Body of a crawler's cross slide. Datum: ball screw axis at mid-robot; x along, y toward the robot, z off the wall, in mm.

- Two size 12 rails, 802 long, centred at x 10, z ±24, seated at y 25; M3 every 25.
- Carriages on the rails: within z ±37.5 from y 22 to −7, wider in front of that.
- Bearing block: x −455 to −396, seated at y 25, M5 at x −428 and −408, z ±28.
- End plate at x 413: M3 at y 28, z 0 and ±33; 4 mm dowels at y 36.5, z ±25.
- Mounting plate at y 31: M5 at x ±32, z ±36, free inside z ±30.2 to y 43.2. Clamps hook over both edges at y 24.8 to 27.2.
- M8 × 1 switches: x −330, −295, 317.
- Cable chain below: M3 at x 81, y 5.5 and 17.5. Brackets: M4 at x 81 and 193, ±5.5, z −35.5.
- Motor and switch cables enter at x 0.
- Load: 80 N along z at y −202, x to 386.
- Dusty, wet. 40 a year.

One section runs the whole 868 mm, so I extrude it in 6063-T6. A year needs only 35 m, but one die replaces milling a long channel from solid 40 times.

The load twists the slide. An open channel with a 6 mm floor and 3 mm walls has a torsion constant of about 6,600 mm⁴. A closed spine behind the floor, 60 × 12 mm with a 40 × 9 duct, raises it to about 67,000 and keeps the twist at the tool under 1 mm. The duct also carries the motor and switch cables, through a mouth at x 0 and a 22 mm opening behind each switch.

The spine's solid sides lie behind the rails and give their M3 screws depth. The rail seats are milled 1 mm deep, since an extruded floor is not flat enough, and leave a ridge that the rails bear against.

Grooves 1.5 mm deep in both edges take the clamps. The spine is cut away behind the bearing block, where the motor's cable comes out.

The part in CadQuery (millimetres):

```python
"""Slide base."""

import cadquery as cq

SIDES = (-1, 1)
SUNK_HEAD = 2.24  # times the thread
LEAD_IN = 0.4  # at the mouth of every seat
OVERRUN = 0.2  # of the drill, where a hole goes right through


def pair(value):
    return -value, value


def mirrored(half):
    """An outline that is symmetric about its first axis, from its upper half."""
    return [*half, *((a, -b) for a, b in reversed(half))]


SMALL_DOWEL = (4, 12)
DOWEL_PRESS = 0.02
RAIL_PITCH = 25
BASE_X, BASE_REAR, BASE_FLOOR, BASE_FRONT, BASE_HALF, BASE_WALL = (-455, 413), 31, 25, -5, 42, 3
BASE_L = BASE_X[1] - BASE_X[0]
GROOVE = (27.5, 24.5, 1.5)  # from, to, deep
SPINE_REAR, SPINE_HALF, DUCT_REAR, DUCT_HALF, DUCT_MOUTH, SWITCH_WAY = 43, 30, 40, 20, (44, 36, 8.5), 22
RIDGE_H = 1  # is left between the milled seats of the rails, which bear against it
BASE_SECTION = mirrored([(SPINE_REAR, SPINE_HALF), (BASE_REAR, SPINE_HALF), (BASE_REAR, BASE_HALF), (GROOVE[0], BASE_HALF), (GROOVE[0], BASE_HALF - GROOVE[2]),
                         (GROOVE[1], BASE_HALF - GROOVE[2]), (GROOVE[1], BASE_HALF), (BASE_FRONT, BASE_HALF), (BASE_FRONT, BASE_HALF - BASE_WALL),
                         (BASE_FLOOR - RIDGE_H, BASE_HALF - BASE_WALL)])
CROSS_RAIL_Z, CROSS_RAIL_X, CROSS_RAIL_L = 24, 10, 802
RAIL_SEAT = (18, BASE_HALF - BASE_WALL - 1)  # from, to
CROSS_SHOULDER = -396
SWITCH_THREAD = 8
CROSS_SWITCHES_X = (-330, -295, 317)  # left limit, home, right limit; they sense the steel flange of the ball nut at 1 mm
HANGERS_X = (81, 193)
CHAIN_W = 32
CHAIN_Y = BASE_FRONT + 0.5 + CHAIN_W / 2


def tapped_m3(length):
    """A blind M3 hole, down from the origin: the thread, then the core drill with its tip."""
    thread, core, depth = 1.5, 1.25, length + 1
    return (
        cq.Workplane("XZ")
        .polyline([(0, 0), (thread, 0), (thread, -length), (core, -length), (core, -depth), (0, -depth - 0.6 * core)])
        .close()
        .revolve(360, (0, 0, 0), (0, 1, 0))
        .val()
    )


floor = BASE_REAR - BASE_FLOOR
base = (
    cq.Workplane("YZ", origin=(BASE_X[0], 0, 0))
    .polyline(BASE_SECTION)
    .close()
    .moveTo((DUCT_REAR + BASE_REAR) / 2, 0)
    .rect(DUCT_REAR - BASE_REAR, 2 * DUCT_HALF)
    .extrude(BASE_L)
)

# seats of the rails
base = base.cut(
    cq.Workplane("YZ", origin=(BASE_X[0], 0, 0))
    .pushPoints([(BASE_FLOOR / 2, s * sum(RAIL_SEAT) / 2) for s in SIDES])
    .rect(BASE_FLOOR, RAIL_SEAT[1] - RAIL_SEAT[0])
    .extrude(BASE_L)
)

# the motor's cable comes out here
base = base.cut(
    cq.Workplane("XY")
    .box(CROSS_SHOULDER - BASE_X[0], SPINE_REAR - BASE_REAR, 2 * SPINE_HALF, centered=(False, False, True))
    .translate((BASE_X[0], BASE_REAR, 0))
)

# mouth of the duct, and the ways to the switches
spine = cq.Workplane("XZ", origin=(0, SPINE_REAR, 0))
base = base.cut(
    spine.rect(DUCT_MOUTH[0], DUCT_MOUTH[1]).extrude(SPINE_REAR - DUCT_REAR).edges("|Y").fillet(DUCT_MOUTH[2])
)
base = base.cut(
    cq.Workplane("XZ", origin=(0, SPINE_REAR, 0))
    .pushPoints([(x, 0) for x in CROSS_SWITCHES_X])
    .circle(SWITCH_WAY / 2)
    .extrude(SPINE_REAR - DUCT_REAR)
)

# rail screws, M3
rail_hole = tapped_m3(8)
base = (
    base.copyWorkplane(cq.Workplane("XZ", origin=(CROSS_RAIL_X, BASE_FLOOR, 0)))
    .rarray(RAIL_PITCH, 2 * CROSS_RAIL_Z, CROSS_RAIL_L // RAIL_PITCH, 2)
    .cutEach(lambda loc: rail_hole.moved(loc), True)
)

# countersunk M5 screws of the motor's block
base = (
    base.copyWorkplane(cq.Workplane("ZX", origin=(0, BASE_REAR, 0)))
    .pushPoints([(z, x) for x in (-428, -408) for z in pair(28)])
    .cskHole(5.5, round(SUNK_HEAD * 5 + 0.05, 1), 90)
)

# M5 threads for the nose plate
base = base.cut(
    cq.Workplane("XZ", origin=(0, BASE_REAR, 0))
    .pushPoints([(x, z) for x in pair(32) for z in pair(36)])
    .circle(5 / 2)
    .extrude(floor + OVERRUN)
)

# end plate: M3 screws and dowels
end_hole = tapped_m3(11)
base = (
    base.copyWorkplane(cq.Workplane("YZ", origin=(BASE_X[1], 0, 0)))
    .pushPoints([((BASE_REAR + BASE_FLOOR) / 2, z) for z in (-33, 0, 33)])
    .cutEach(lambda loc: end_hole.moved(loc), True)
)
dowel_d = SMALL_DOWEL[0] - DOWEL_PRESS
base = (
    base.copyWorkplane(cq.Workplane("YZ", origin=(BASE_X[1], 0, 0)))
    .pushPoints([(36.5, z) for z in pair(25)])
    .cskHole(dowel_d, dowel_d + 2 * LEAD_IN, 90, depth=SMALL_DOWEL[1] / 2)
)

# M3 threads for the fixed end of the chain
base = base.cut(
    cq.Workplane("XY", origin=(HANGERS_X[0], CHAIN_Y, -BASE_HALF))
    .pushPoints([(0, y) for y in pair(6)])
    .circle(3 / 2)
    .extrude(BASE_WALL + OVERRUN)
)

# M4 threads for the hangers
base = base.cut(
    cq.Workplane("XZ", origin=(0, BASE_REAR, 0))
    .pushPoints([(x + dx, -35.5) for x in HANGERS_X for dx in pair(5.5)])
    .circle(4 / 2)
    .extrude(floor + OVERRUN)
)

# threads for the switches
base = base.cut(
    cq.Workplane("XZ", origin=(0, BASE_REAR, 0))
    .pushPoints([(x, 0) for x in CROSS_SWITCHES_X])
    .circle(SWITCH_THREAD / 2)
    .extrude(floor + RIDGE_H + OVERRUN)
)

result = base
```
